Four of these hold a 0.7 kg toy quadcopter off the ground, which makes 240,000 a year, and the buyer screws them on at home. Each stands under an arm against a flat pad 100 mm above the floor that runs from 59.5 to 86 mm from the craft's vertical centre axis and is 20.6 mm wide; the pad has two round sockets, 5.15 mm across and 1.9 mm deep, at 66 and 77 mm, each with a pilot hole for a 2 mm tapping screw in its floor. Ground contact should reach at least 130 mm from the axis so that the craft does not tip easily, and a rough landing may put 20 N on one foot, on grass as well as on hard floors.

The leg has to reach well outward on its way down and stay light. An ABS channel with 1.6 mm walls, open toward the craft's centre, does this: the core draws out through the open side, which the pilot rarely sees.

The top fills the pad and has a 2.4 mm roof. Two plugs, 5 mm across and 1.8 mm high, enter the sockets and take the side loads, so the screws only pull. With 20 N upward at the foot, 59 mm beyond the pad's outer edge, the inner screw pulls with about 50 N.

The shank narrows downward as the bending falls. Its most loaded section lies 32 mm inboard of the foot's middle: 640 N mm over roughly 65 mm³ gives about 10 MPa, a quarter of what ABS bears.

The foot spreads to 28.6 mm wide and reaches from 135 to 155 mm, so that it does not sink into grass.

The part in build123d (millimetres):

```python
"""Leg. z counts from the seam between the craft's shells, 127 above the floor; x runs outward from the craft's centre axis."""

from bisect import bisect
from functools import cache
from itertools import accumulate
from math import cos, hypot, pi, radians, sin, tan
from build123d import *

SEAM = 127  # above the floor
LEAN = 2.5  # degrees by which an arch's sides lean in unless told; a leg's lean by 4
CORNER_R = 0.7
LEG_TOP = -27
LEG = [
    (LEG_TOP, 59.5, 86, 10.3),
    (-36, 63, 93, 9.8),
    (-45, 70, 100.5, 9.1),
    (-52, 80, 105.5, 8.3),
    (-60, 93, 111, 7.5),
    (-72, 106.5, 119, 6.8),
    (-90, 119.3, 129.7, 6.4),
    (-105, 128, 138.3, 6.2),
    (-119, 134.3, 146, 6.2),
    (-SEAM, 135.5, 150, 6.2),
]
FOOT = [(-116.5, 143.5, 5.2), (-119.5, 149.3, 8.3), (-122.5, 153.2, 11.3), (-125, 155, 13.5), (-SEAM, 155.4, 14.3)]  # z, outer r, half width
LEG_WALL, LEG_ROOF, SOLE_T = 1.6, 2.4, 1.3
LEG_STRIPE = (-36.5, -114.5, 11)  # raised along the back: from z, to z, width
LEG_SCREWS = [(66, 0), (77, 0)]
LEG_PLUG = (5, 1.8)  # diameter and height of the plug round each screw
CLEAR_D = 2.3


def faired(rows, stations):
    """The rows at the given values of their first column, on curves that never overshoot them."""
    steps = [b[0] - a[0] for a, b in zip(rows, rows[1:])]
    rates = [[(v - u) / h for u, v in zip(a, b)] for a, b, h in zip(rows, rows[1:], steps)]
    slopes = [rates[0], *([2 * p * q / (p + q) if p * q > 0 else 0 for p, q in zip(a, b)] for a, b in zip(rates, rates[1:])), rates[-1]]
    out = []
    for station in stations:
        k = sum((station - row[0]) / steps[0] > 0 for row in rows[1:-1])
        t, h = (station - rows[k][0]) / steps[k], steps[k]
        out.append([(1 + 2 * t) * (1 - t) ** 2 * a + t * (1 - t) ** 2 * h * p + t * t * (3 - 2 * t) * b + t * t * (t - 1) * h * q for a, b, p, q in zip(rows[k], rows[k + 1], slopes[k], slopes[k + 1])])
    return out


def spaced(first, last, count):
    return [first + (last - first) * k / (count - 1) for k in range(count)]


def arch(a, b, rise, fullness, lean=LEAN, count=14):
    """Points of an arch from a to b that stands out by the vector rise, and one more beyond each end. fullness (at a, at b): 2 is an ellipse."""
    middle, half = (a + b) / 2, (a - b) / 2
    narrowing = tan(radians(lean)) * rise.length / half.length
    fine = []
    for turn in spaced(0, pi, 241):
        power = 2 / fullness[turn > pi / 2]
        height = abs(sin(turn)) ** power
        fine.append(middle + half * ((1 - narrowing * height) * abs(cos(turn)) ** power * (1 if turn < pi / 2 else -1)) + rise * height)
    run = [0, *accumulate((q - p).length for p, q in zip(fine, fine[1:]))]
    spots = [(bisect(run, s) - 1, s) for s in spaced(0, run[-1], count + 1)[1:-1]]
    inner = [fine[i] + (fine[i + 1] - fine[i]) * ((s - run[i]) / (run[i + 1] - run[i])) for i, s in spots]
    step = run[-1] / count / rise.length
    return [a + (half * narrowing - rise) * step, a, *inner, b, b - (half * narrowing + rise) * step]


def inset(sections, depth):
    """The sections of the surface that lies depth under the given one; each stays in its plane."""
    out = []
    for i, points in enumerate(sections):
        before, after = sections[max(i - 1, 0)], sections[min(i + 1, len(sections) - 1)]
        plane = (points[len(points) // 2] - points[0]).cross(points[-1] - points[0]).normalized()
        normals = [plane.cross(q - p).normalized() for p, q in zip(points, points[1:])]
        moved = []
        for j, point in enumerate(points):
            m, n = normals[max(j - 1, 0)], normals[min(j, len(normals) - 1)]
            along = after[j] - before[j]
            slope = along.dot((m + n).normalized()) / along.dot(plane)
            moved.append(point + (m + n) * (depth * min(hypot(1, slope), 2.6) / (1 + m.dot(n))))
        out.append(moved)
    return out


def outline(points, corners=()):
    """A closed wire through the points, smooth between its corners."""
    marks = [0, *corners, len(points) - 1]
    runs = [points[i : j + 1] for i, j in zip(marks, marks[1:])]
    edges = [Edge.make_line(*run) if len(run) == 2 else Edge.make_spline(run, parameters=list(range(len(run)))) for run in runs]
    return Wire([*edges, Edge.make_line(points[-1], points[0])])


def lofted(sections, corners=()):
    return Solid.make_loft([outline(points, corners) for points in sections])


def leg_section(z, inner, outer, half, fullness=2.6):
    """A leg's outline at one height: an arch that opens toward the craft's centre."""
    return arch(Vector(inner, -half, z), Vector(inner, half, z), Vector(outer - inner, 0, 0), (fullness, fullness), lean=4)[1:-1]


def leg_loft(rows, count, fullness, depth=0):
    """A leg's shank or foot, depth under its skin; it runs on through the leg's open side."""
    sections = inset([leg_section(*row, fullness) for row in faired(rows, spaced(rows[0][0], rows[-1][0], count))], depth)
    reach = Vector(-1.5 - depth, 0, 0)
    return lofted([[points[0] + reach, *points, points[-1] + reach] for points in sections], (1, len(sections[0])))


def bosses(places, d, root, tip, mode=Mode.ADD, draft=0.6):
    """Round bosses or core pins from root to tip, d across at the tip."""
    big = d / 2 + abs(tip - root) * tan(radians(draft))
    with Locations(*[(x, y, (root + tip) / 2) for x, y in places]):
        Cone(*((big, d / 2) if tip > root else (d / 2, big)), abs(tip - root), mode=mode)


def holes(places, d, start, end):
    with Locations(*[(x, y, (start + end) / 2) for x, y in places]):
        Cylinder(d / 2, abs(end - start), mode=Mode.SUBTRACT)


def plan(shape, *sizes, at=((0, 0),), **words):
    """A plan view of one shape at several places."""
    with BuildSketch(mode=Mode.PRIVATE) as view:
        with Locations(*at):
            shape(*sizes, **words)
    return view.sketch


def side_view(wire, half):
    """A leg's side view, extruded to both sides."""
    return Solid.extrude(Face(Pos(0, -half, 0) * wire), (0, 2 * half, 0))


def leg_front(half=20):
    """All that lies before a leg's open side."""
    edge = [Vector(inner, 0, z) for z, inner, _, _ in faired(LEG, spaced(LEG_TOP, -SEAM, 24))]
    corners = [Vector(x, 0, z) for x, z in ((edge[-1].X + 1, -170), (20, -170), (20, 0), (edge[0].X - 1, 0))]
    return side_view(Wire([Edge.make_spline(edge), *Wire.make_polygon([edge[-1], *corners, edge[0]], close=False).edges()]), half)


def leg_roof(r):
    """The underside of a leg's top wall."""
    return LEG_TOP - LEG_ROOF - (r - LEG[0][1]) * tan(radians(0.7))


def between_roof_and_sole(roof, sole, sole_draft):
    heel = LEG[-1][1]
    floor = lambda r: sole + (r - heel) * tan(radians(sole_draft))
    return side_view(Wire.make_polygon([(r, 0, level(r)) for r, level in ((50, roof), (160, roof), (160, floor), (50, floor))]), 20)


FOOT_ROWS = [(z, faired(LEG, [z])[0][1], outer, half) for z, outer, half in FOOT]


@cache
def leg_outside():
    top, bottom, width = LEG_STRIPE
    band = Solid.extrude(Plane.YZ * plan(SlotOverall, top - bottom, width, at=[(0, (top + bottom) / 2)], rotation=90).face(), (160, 0, 0))
    stripe = (leg_loft(LEG[1:-1], 15, 2.6, -0.4) & band) - leg_loft(LEG[1:-1], 13, 2.6, 0.6)
    with BuildPart() as leg:
        add([leg_loft(LEG[:-1], 20, 2.6), leg_loft(FOOT_ROWS, 8, 2.2)])
        add(stripe)
        add(leg_front(), mode=Mode.SUBTRACT)
        add(between_roof_and_sole(lambda r: 0, -SEAM, 0.7), mode=Mode.INTERSECT)
        bosses(LEG_SCREWS, LEG_PLUG[0], LEG_TOP, LEG_TOP + LEG_PLUG[1])
        holes(LEG_SCREWS, CLEAR_D, LEG_TOP - 2 * LEG_WALL, LEG_TOP + LEG_PLUG[1])
    return leg.part


@cache
def leg_room():
    """The channel in a leg and the hollow in its foot."""
    shank = leg_loft(LEG[:-1], 18, 2.6, LEG_WALL)
    foot = leg_loft([(z - 0.9, *rest) for z, *rest in FOOT_ROWS], 7, 2.2, 0.8)
    with BuildPart() as room:
        add([shank, foot])
        add(between_roof_and_sole(leg_roof, SOLE_T - SEAM, 1.2), mode=Mode.INTERSECT)
        ends = room.faces().sort_by(Axis.Z)
        fillet([face.edges().sort_by(SortBy.LENGTH)[-1] for face in (ends[0], ends[-1])], CORNER_R)
    return room.part


with BuildPart() as leg:
    add(leg_outside())
    add(leg_room(), mode=Mode.SUBTRACT)

result = leg.part
```
